- Job: carries all units of a small indoor quadcopter, stands on the floor and shields its rotors sideways.
- Datum: centre of the craft at floor level, z up, nose to -x.
- Motors: four at x, y = ±23; cans 7 mm, z 3.1 to 19.1; end-cap boss 4.2 mm, underside at z 1.8. Leads leave toward the centre.
- Propellers: 31 mm, tips at z 22 to 24, hubs from z 20.
- Circuit board: grommets (bore 2.6, outside 5) at 18.4 mm from the centre on both axes, held between z 19.3 and 22.5. M1.4 screws enter there from above.
- USB socket: under the board at x 12, y 0, mouth downward at z 15.4; the cell passes below it.
- Battery lead: two 1.4 mm wires, down from the board at x 9.5, y -7.4 and x 11.2, y -5.8, then rearward along the cell's left side (-y).
- Cell: up to 11.7 x 6.5 mm, at least 6 thick, 7 g; slides in along x without tools, top at z 14.3.
- Aerial: crosses the rear edge at y 0, lowest point z 23.25.
- Loads: 0.22 N thrust per motor; 3 m falls at 40 g.
- Plan limit: 95 x 95 mm.
- 5,000 a year.

Thrust is trivial; repeated falls decide the material. PP flexes and recovers, and it is light. At 5,000 a year one injection moulding replaces a set of joined parts, and I shape it to open along z with no slides.

Each rotor gets a 32.2 mm duct, 7 mm high with a 0.7 mm wall, and a curled lip that stiffens it. Three spokes of 1.2 x 1.6 mm carry a motor tube. It grips the 7 mm can in two 6.9 mm seats and runs down into a stirrup under the end cap, which is also the foot. The stirrup's open sides let the mould in and the leads out.

Webs and thin links join the ducts. The links carry 2.9 mm posts with 5 mm pads for the grommets and 1.2 mm pilots for the screws. The rear web has a saddle at z 22.8 for the aerial.

The cell slides into an 11.8 x 6.6 mm slot. Its side walls are springs whose ramped tongues press the cell up against two flared bars.

The part in CadQuery (millimetres):

```python
"""Frame."""

import cadquery as cq
from math import radians, sqrt, tan

MOTOR_XY = 23
ROTORS = {  # name: place, way toward the centre, hand (1: anticlockwise from above), angle of the first blade
    "front left": ((-MOTOR_XY, -MOTOR_XY), 45, 1, 77),
    "rear left": ((MOTOR_XY, -MOTOR_XY), 135, -1, 42),
    "rear right": ((MOTOR_XY, MOTOR_XY), 225, 1, 59),
    "front right": ((-MOTOR_XY, MOTOR_XY), 315, -1, 40),
}
ARM = MOTOR_XY * sqrt(2)
HOLE_PITCH = 26  # whoop board pattern, 26 x 26, turned 45 degrees
POST_R = HOLE_PITCH / sqrt(2)
WALL = 0.7
DRAFT, HOLDER_DRAFT, SHUT_DRAFT = 1, 0.7, 3.5  # the last where the mould's halves shut on each other
DUCT_BORE_R, DUCT_Z0, DUCT_Z1, LIP_R, FLARE = 16.1, 17.5, 24.5, 18.2, 1.7
WEB_CENTRE, WEB_LIP_R, WEB_R, WEB_Z0, WEB_Z1, WEB_ANGLE = 35.5, 8.1, 9.6, 20.5, 24.4, 122
APRON_W, APRON_Z0 = 12, 15.4
SADDLE_Z, SADDLE_W0, SADDLE_W1 = 22.8, 2.4, 5
SEAT_D, SEAT_L, HOLDER_R, HOLDER_Z0, HOLDER_Z1 = 6.9, 2.8, 4.45, 14.9, 19.2  # two seats grip a 7 mm can
STIRRUP_W0, STIRRUP_W1, SOLE_W, SOLE_R, HEEL_Z = 3.9, 5.4, 3.2, 3.1, 1.9
MOTOR_Z, STEP_Z, STEP_R, LEAD_NOTCH_W = 1.8, 2.6, 2.3, 2.4
RIB, SPOKE_W, SPOKE_Z1, SPOKES = 0.8, 1.2, 19.1, 3
PAD_D, PAD_Z0, PAD_Z1, POST_D, POST_Z0, POST_Z1, PILOT_D = 5, 18.5, 19.3, 2.9, 16, 22.5, 1.2
LINK_GAP, LINK_END = 5.7, 7.4
CELL_W, CELL_H, CELL_Z1 = 11.8, 6.6, 14.3  # slot for 1S stick cells up to 11.7 x 6.5, its roof 1.1 under the USB socket
CRADLE_L, CRADLE_Z1, CHEEK_T, CHEEK_FLARE = 17, 18.1, 1, 0.7
TONGUE_L, TONGUE_CREST, TONGUE_GAP, TONGUE_RISE, TONGUE_DROP = 10, 2, 3.4, 1.6, 0.5  # they stand 0.8 into a 6 mm cell, and press it with about 7 N
BAR_W, BAR_H, BAR_LAND, MOUTH_H, RAIL_W = 2.6, 1.3, 0.9, 0.9, 1.2
GUARD_Y, GUARD_RAMP_X = 4.85, 14.2
GUARD_GAP, GUARD_NOSE_Z = 1.7, 16.6  # the left guard ends short of the link, so that the battery's wires slip round it
TIE_T, TIE_PROUD = 1.2, 0.3
CELL_Z0 = CELL_Z1 - CELL_H
BAR_X = CRADLE_L / 2 - BAR_W
SCREW_D = 1.4
PODS = {name: cq.Location((*at, 0), (0, 0, 1), inward) for name, (at, inward, _, _) in ROTORS.items()}


def lean(height, angle=DRAFT):
    """How far a drafted wall moves sideways over a height."""
    return height * tan(radians(angle))


def turned(points):
    """A solid of revolution about Z through (radius, height) points."""
    return cq.Workplane("XZ").polyline(points).close().revolve(360, (0, 0, 0), (0, 1, 0))


def duct_room(depth):
    """What lies inside a duct, out to a depth within its bell-mouthed wall."""
    throat_z = DUCT_Z1 - FLARE
    throat_r = DUCT_BORE_R + lean(throat_z - DUCT_Z0)
    return (
        cq.Workplane("XZ")
        .polyline([
            (throat_r + FLARE, DUCT_Z1 - depth), (throat_r + FLARE, DUCT_Z1 + 1), (0, DUCT_Z1 + 1),
            (0, DUCT_Z0), (DUCT_BORE_R + depth, DUCT_Z0), (throat_r + depth, throat_z),
        ])
        .radiusArc((throat_r + FLARE, DUCT_Z1 - depth), FLARE - depth)
        .close()
        .revolve(360, (0, 0, 0), (0, 1, 0))
    )


def duct():
    """One ring, with its curled lip."""
    throat_z = DUCT_Z1 - FLARE
    throat_r = DUCT_BORE_R + lean(throat_z - DUCT_Z0)
    curl_r = throat_r + FLARE
    return (
        cq.Workplane("XZ")
        .polyline([(throat_r, throat_z), (DUCT_BORE_R, DUCT_Z0), (DUCT_BORE_R + WALL, DUCT_Z0), (throat_r + WALL, throat_z)])
        .radiusArc((curl_r, DUCT_Z1 - WALL), FLARE - WALL)
        .threePointArc((LIP_R, DUCT_Z1 - WALL / 2), (curl_r, DUCT_Z1))
        .radiusArc((throat_r, throat_z), -FLARE)
        .close()
        .revolve(360, (0, 0, 0), (0, 1, 0))
    )


def holder_windows():
    """What is open on both sides of a stirrup, and the way for the leads toward +x."""
    notch_h = DUCT_Z0 - HOLDER_Z0
    notch_top = LEAD_NOTCH_W / 2 - lean(notch_h, SHUT_DRAFT)
    notch = (
        cq.Workplane("YZ", origin=(STIRRUP_W1 / 2, 0, 0))
        .polyline([(-LEAD_NOTCH_W / 2, HOLDER_Z0), (LEAD_NOTCH_W / 2, HOLDER_Z0), (notch_top, DUCT_Z0), (-notch_top, DUCT_Z0)])
        .close()
        .extrude(HOLDER_R)
    )
    return (
        cq.Workplane("XZ")
        .polyline([(SOLE_W / 2, 0), (2 * HOLDER_R, 0), (2 * HOLDER_R, HOLDER_Z0), (STIRRUP_W1 / 2, HOLDER_Z0), (STIRRUP_W0 / 2, HEEL_Z / 2)])
        .close()
        .extrude(2 * HOLDER_R, both=True)
        .mirror("YZ", union=True)
        .union(notch)
    )


def holder():
    """A motor's tube, which runs down into a stirrup under the end cap. The frame's centre lies toward +x."""
    heel_r, heel_z, seat_r = HOLDER_R - lean(HOLDER_Z1 - HEEL_Z, HOLDER_DRAFT), STEP_Z + SEAT_L, SEAT_D / 2
    # the can is gripped at the stirrup's heel and in the tube; between the two seats the inside has draft
    relief = turned([
        (0, heel_z), (seat_r, heel_z), (seat_r + 0.08, heel_z + 0.5),
        (seat_r + 0.08 + lean(HOLDER_Z1 - heel_z, HOLDER_DRAFT), HOLDER_Z1), (0, HOLDER_Z1),
    ]).intersect(cq.Workplane("XY").box(STIRRUP_W1, 2 * SEAT_D, 2 * HOLDER_Z1))
    return (
        cq.Workplane("XZ")
        .polyline([
            (SOLE_R, 0), (0, 0), (0, MOTOR_Z), (STEP_R, MOTOR_Z), (STEP_R + 0.2, STEP_Z), (seat_r, STEP_Z), (seat_r, HOLDER_Z0 + SEAT_L),
            (seat_r + 0.3, HOLDER_Z1), (HOLDER_R, HOLDER_Z1), (heel_r, HEEL_Z),
        ])
        .radiusArc((SOLE_R, 0), 2.6)
        .close()
        .revolve(360, (0, 0, 0), (0, 1, 0))
        .cut(relief)
        .cut(holder_windows())
    )


def rib():
    """A wall in the XZ plane that thickens upward with the draft, and faster above the pads, where the mould's halves shut in line with it. Struts and links are cut from it."""
    foot, waist = RIB / 2 - lean(DUCT_Z0 - CELL_Z1), RIB / 2 + lean(PAD_Z1 - DUCT_Z0)
    head = waist + lean(DUCT_Z1 + 1 - PAD_Z1, SHUT_DRAFT)
    return (
        cq.Workplane("YZ")
        .polyline([(-foot, CELL_Z1), (foot, CELL_Z1), (waist, PAD_Z1), (head, DUCT_Z1 + 1), (-head, DUCT_Z1 + 1), (-waist, PAD_Z1)])
        .close()
        .extrude(ARM, both=True)
    )


def pod():
    """Duct, spokes, holder and the strut to the cradle, which lies toward +x."""
    mid_wall, rail = DUCT_BORE_R + WALL / 2, ARM - (CELL_W + CHEEK_T + 2 * CHEEK_FLARE) / sqrt(2)
    strut = (  # the strut rises to the lip, so that nothing is caught under it in the mould
        cq.Workplane("XZ")
        .polyline([
            (mid_wall - 1, DUCT_Z0), (LIP_R, DUCT_Z0), (rail - 0.1, CELL_Z1 + BAR_H), (rail - 0.1, CRADLE_Z1), (LIP_R + 1, SPOKE_Z1), (LIP_R + 0.05, SPOKE_Z1 + 0.8),
            (LIP_R - 0.05, DUCT_Z1 - WALL / 2), (mid_wall - 1, DUCT_Z1 - WALL / 2),
        ])
        .close()
        .extrude(RIB, both=True)
        .intersect(rib())
        .cut(duct_room(WALL / 2))
    )
    spokes = (
        cq.Workplane("XY", origin=(0, 0, DUCT_Z0))
        .polarArray(HOLDER_R - 0.4, 0, 360, SPOKES)
        .rect(mid_wall - HOLDER_R + 0.4, SPOKE_W, centered=(False, True))
        .extrude(SPOKE_Z1 - DUCT_Z0)
    )
    return strut.union(duct()).union(spokes).union(holder())


def web(bottom):
    """The hollow sweep from duct to duct, with a lip like theirs; on the +x side."""
    curl, slope = WEB_R - WEB_LIP_R - 0.4, lean(WEB_Z1 - bottom)
    section = (
        cq.Sketch()
        .polygon([
            (WEB_LIP_R, WEB_Z1), (WEB_LIP_R, WEB_Z1 - WALL), (WEB_R, WEB_Z1 - WALL), (WEB_R + slope, bottom),
            (WEB_R + WALL + slope, bottom), (WEB_R + WALL, WEB_Z1), (WEB_LIP_R, WEB_Z1),
        ])
        .vertices(cq.selectors.NearestToPointSelector((WEB_R, WEB_Z1 - WALL, 0)))
        .fillet(curl - 0.3)
        .reset()
        .vertices(cq.selectors.NearestToPointSelector((WEB_R + WALL, WEB_Z1, 0)))
        .fillet(curl)
        .reset()
    )
    return (
        cq.Workplane(cq.Plane((WEB_CENTRE, 0, 0), (-1, 0, 0), (0, 1, 0)))
        .placeSketch(section)
        .revolve(WEB_ANGLE, (0, 0, 0), (0, 1, 0))
        .rotate((WEB_CENTRE, 0, 0), (WEB_CENTRE, 0, 1), -WEB_ANGLE / 2)
    )


def rear_web():
    """It reaches down toward the cell, and has a saddle for the antenna."""
    beside_apron = (
        cq.Workplane("YZ")
        .polyline([(APRON_W / 2, APRON_Z0 - 1), (APRON_W, APRON_Z0 - 1), (APRON_W, DUCT_Z0), (APRON_W / 2, DUCT_Z0)])
        .close()
        .extrude(WEB_CENTRE)
        .mirror("XZ", union=True)
    )
    saddle = (
        cq.Workplane("YZ")
        .polyline([(-SADDLE_W0 / 2, SADDLE_Z), (SADDLE_W0 / 2, SADDLE_Z), (SADDLE_W1 / 2, DUCT_Z1), (-SADDLE_W1 / 2, DUCT_Z1)])
        .close()
        .extrude(WEB_CENTRE)
    )
    return web(APRON_Z0).cut(beside_apron).cut(saddle)


def link():
    """The bar between two ducts, deepest under the board post that it carries; on the +x side."""
    post = turned([
        (0, POST_Z0), (POST_D / 2 - lean(PAD_Z0 - POST_Z0), POST_Z0), (POST_D / 2, PAD_Z0), (PAD_D / 2, PAD_Z0), (PAD_D / 2, PAD_Z1), (POST_D / 2, PAD_Z1),
        (POST_D / 2 - lean(POST_Z1 - PAD_Z1, HOLDER_DRAFT), POST_Z1 - 0.3), (POST_D / 2 - 0.25, POST_Z1), (0, POST_Z1),
    ])
    pilot = turned([
        (0, POST_Z0), (PILOT_D / 2 - lean(POST_Z1 - POST_Z0, HOLDER_DRAFT), POST_Z0),
        (PILOT_D / 2, POST_Z1 - 0.3), (SCREW_D / 2, POST_Z1), (0, POST_Z1),
    ])
    return (
        cq.Workplane("YZ")
        .polyline([
            (0, POST_Z0), (POST_D / 2 + 0.3, POST_Z0), (LINK_GAP, DUCT_Z0), (LINK_END, DUCT_Z0), (LINK_END, DUCT_Z1 - WALL / 2),
            (LINK_GAP, DUCT_Z1 - WALL / 2), (LINK_GAP - 0.3, PAD_Z1 + 0.8), (LINK_GAP - 1.1, PAD_Z1), (0, PAD_Z1),
        ])
        .close()
        .extrude(RIB, both=True)
        .mirror("XZ", union=True)
        .intersect(rib().rotate((0, 0, 0), (0, 0, 1), 90))
        .union(post)
        .cut(pilot)
        .translate((POST_R, 0, 0))
    )


def cheek_line(x, depth):
    """Tip, root and top of a cheek with its tongue, at a depth under the faces that meet the cell. Both fall away from the crest, as a lead-in."""
    past = max(abs(x) - TONGUE_CREST / 2, 0)
    run_out = past / ((TONGUE_L - TONGUE_CREST) / 2)
    side = CELL_W / 2 + CHEEK_FLARE * past / ((CRADLE_L - TONGUE_CREST) / 2) + depth
    root_z, tip_z = CELL_Z0 - TONGUE_DROP * run_out - depth, CELL_Z0 + TONGUE_RISE - (TONGUE_RISE + TONGUE_DROP) * run_out - depth
    return [(TONGUE_GAP / 2 + lean(depth, SHUT_DRAFT), tip_z), (side + lean(root_z - CELL_Z0), root_z), (side + lean(CRADLE_Z1 - CELL_Z0), CRADLE_Z1)]


CHEEK_STATIONS = (-CRADLE_L / 2, -TONGUE_CREST / 2, TONGUE_CREST / 2, CRADLE_L / 2)


def cheek():
    """A side wall of the cradle, on the +y side. It is the spring that presses its tongue up against the cell."""
    sections = []
    for x in CHEEK_STATIONS:
        inside, outside = cheek_line(x, 0), cheek_line(x, CHEEK_T)
        section = cq.Sketch().polygon([*outside, *reversed(inside), outside[0]])
        for corner, radius in ((outside[1], 0.4 + CHEEK_T), (inside[1], 0.4), (inside[0], 0.4)):
            section = section.vertices(cq.selectors.NearestToPointSelector((*corner, 0))).fillet(radius).reset()
        sections.append(section.moved(cq.Location((0, 0, x))))
    ends = (
        cq.Workplane("XZ")
        .polyline([
            (TONGUE_L / 2 - lean(CELL_Z0, SHUT_DRAFT), 0), (CRADLE_L / 2, 0), (CRADLE_L / 2, CELL_Z1 + MOUTH_H),
            (BAR_X + BAR_LAND, CELL_Z1), (BAR_X - 0.3, CELL_Z1), (TONGUE_L / 2, CELL_Z0),
        ])
        .close()
        .extrude(CELL_W, both=True)
        .mirror("YZ", union=True)
    )
    return cq.Workplane("YZ").placeSketch(*sections).loft(ruled=True).cut(ends)


def guard(y, end, nose_z):
    """A runner from the cradle toward the rear link: it leads the cell in under the USB socket, and the left one fences off the battery lead."""
    return (
        cq.Workplane("XZ")
        .polyline([(BAR_X + BAR_LAND, CELL_Z1), (GUARD_RAMP_X, CELL_Z1), (end, nose_z), (end, CRADLE_Z1), (BAR_X + BAR_LAND, CRADLE_Z1)])
        .close()
        .extrude(RIB, both=True)
        .intersect(rib())
        .translate((0, y, 0))
    )


def guard_tie():
    """A short wall on the rear bar, from the left guard to the cheek: it holds that guard, whose other end is free."""
    length = (CELL_W + CHEEK_T) / 2 + CHEEK_FLARE - GUARD_Y
    return (
        cq.Workplane("XY", origin=(CRADLE_L / 2 + TIE_PROUD - TIE_T, -GUARD_Y - length, CELL_Z1 + MOUTH_H))
        .box(TIE_T, length, CRADLE_Z1 - CELL_Z1 - MOUTH_H, centered=False)
    )


def cradle():
    """Two springy cheeks under a roof of two bars, which flare into mouths, and a rail that leads the cell from one to the other."""
    bars = (
        cq.Workplane("XZ")
        .polyline([
            (BAR_X, CELL_Z1 + 0.3), (BAR_X + 0.4, CELL_Z1), (BAR_X + BAR_LAND, CELL_Z1),
            (CRADLE_L / 2, CELL_Z1 + MOUTH_H), (CRADLE_L / 2, CELL_Z1 + BAR_H), (BAR_X, CELL_Z1 + BAR_H),
        ])
        .close()
        .extrude((CELL_W + CHEEK_T) / 2 + CHEEK_FLARE, both=True)
        .mirror("YZ", union=True)
    )
    rail = cq.Workplane("XY", origin=(0, 0, CELL_Z1)).rect(2 * (BAR_X + BAR_LAND), RAIL_W).extrude(BAR_H)
    return (
        cheek()
        .mirror("XZ", union=True)
        .union(guard(GUARD_Y, POST_R, DUCT_Z0 - 0.2))
        .union(guard(-GUARD_Y, POST_R - RIB / 2 - GUARD_GAP, GUARD_NOSE_Z))
        .union(guard_tie())
        .union(bars)
        .union(rail)
    )


def make_frame():
    frame = rear_web()
    for angle in (90, 180, 270):
        frame = frame.union(web(WEB_Z0).rotate((0, 0, 0), (0, 0, 1), angle))
    for angle in (0, 90, 180, 270):
        frame = frame.union(link().rotate((0, 0, 0), (0, 0, 1), angle))
    room, one_pod = duct_room(WALL / 2).val(), pod().val()
    for place in PODS.values():
        frame = frame.cut(room.moved(place))
    for place in PODS.values():
        frame = frame.union(one_pod.moved(place))
    return frame.union(cradle())


result = make_frame()
```
